The syringe that lifts a toy excavator's arm stands on this piece and swings with it through 55°. With the barrel's axis as datum, the 10.3 mm barrel's flat shoulder pushes on it with up to 25 N, while the nozzle, with a hose end 5.4 mm across, must pass through unloaded. Two fixed lugs, 2.5 mm thick with inner faces at ±9.55 mm, have 4.4 mm bores whose common axis crosses the barrel's. On the barrel's underside a small saddle plate, to which the barrel is tied against a 10 N pull, brings a tab 9 × 2.5 mm centred 6.4 mm from the axis; a screw in the tab's end holds it, with a 5 mm washer head that bears on this piece's rear face. A wall lies 9.5 mm behind the swing axis; 20,000 a year.

Holder and pivots can be one flat piece, because a square end turns well enough in a round bore at this load. It is laser-cut from 2.5 mm plywood.

Each trunnion is 3.2 mm wide, 4.1 mm over its diagonal, and turns in the 4.4 mm bore. The body is 18.5 mm wide, 0.3 mm short of each lug.

A 5.8 mm hole clears the hose end, so the shoulder bears on the wood round it. The body ends 6 mm above the axis, clear of the wall at every angle. Below, it reaches 10.3 mm, leaving 2.5 mm of wood under the saddle's slot.

The hole and the slot leave 7.7 mm of the middle section. Taking the 25 N as a point load between the lugs, the stress there is 12.5 × 10.8 / 8 mm³ = 17 MPa at most. Basswood bears about 60 MPa along its grain, so the sheet's face grain must run from trunnion to trunnion, and the cutting drawing must say so. Cut the other way from three-ply sheet, the 0.83 mm core ply alone would carry the load, at about 150 MPa, and the holder would break.

CAD program (FreeCAD, mm):

```python
"""Nozzle holder."""

import FreeCAD as App
import Part
from FreeCAD import Vector

SHEET = 2.5  # basswood model plywood
PLAY = 0.25  # a slot over its tab
TAB = 9
LEAD_IN = 0.4
WEB = 2.5  # between a slot and the plate's edge
GAP = 0.3  # between plates that move on each other
HOSE_HOLE = 5.8  # a hose's end, stretched to 5.4 on its nozzle, all but fills it
EAR_Y = 8  # a sheet and a gap inside the lugs' mid-plane
BOOM_Y = EAR_Y + SHEET + GAP  # from the barrel's axis to each lug's mid-plane
TRUNNION_W = 3.2
HOLDER_R = 4
NOZZLE_HOLDER_TOP = 6  # from the barrel's axis
BARREL_D = 10.3
SADDLE_Y = (BARREL_D + SHEET) / 2  # from the lift barrel's axis to the saddle's mid-plane


def slots(points):
    length, width = TAB + PLAY, SHEET + PLAY
    return [Part.makeBox(length, width, SHEET, Vector(x - length / 2, y - width / 2, 0)) for x, y in points]


def holes(points, diameter):
    return [Part.makeCylinder(diameter / 2, SHEET, Vector(x, y, 0)) for x, y in points]


def holder_outline(top, bottom):
    """A plate with a trunnion at each end; its own y points to the barrel's underside."""
    width = 2 * (BOOM_Y - SHEET / 2 - GAP)
    plate = Part.makeBox(width, top + bottom, SHEET, Vector(-width / 2, -top, 0))
    corners = [e for e in plate.Edges if e.BoundBox.ZLength > SHEET / 2]
    plate = plate.makeFillet(HOLDER_R, corners)

    x = BOOM_Y + SHEET / 2
    y = TRUNNION_W / 2
    points = [
        Vector(-x + LEAD_IN, -y, 0),
        Vector(x - LEAD_IN, -y, 0),
        Vector(x, -y + LEAD_IN, 0),
        Vector(x, y - LEAD_IN, 0),
        Vector(x - LEAD_IN, y, 0),
        Vector(-x + LEAD_IN, y, 0),
        Vector(-x, y - LEAD_IN, 0),
        Vector(-x, -y + LEAD_IN, 0),
    ]
    trunnions = Part.Face(Part.makePolygon(points + points[:1])).extrude(Vector(0, 0, SHEET))
    return plate.fuse(trunnions).removeSplitter()


# The lift barrel's shoulder bears on its face; nozzle and hose pass through it free of load
holder = holder_outline(NOZZLE_HOLDER_TOP, SADDLE_Y + (SHEET + PLAY) / 2 + WEB)
for cutter in holes([(0, 0)], HOSE_HOLE) + slots([(0, SADDLE_Y)]):
    holder = holder.cut(cutter)

result = holder
Part.show(result)
```
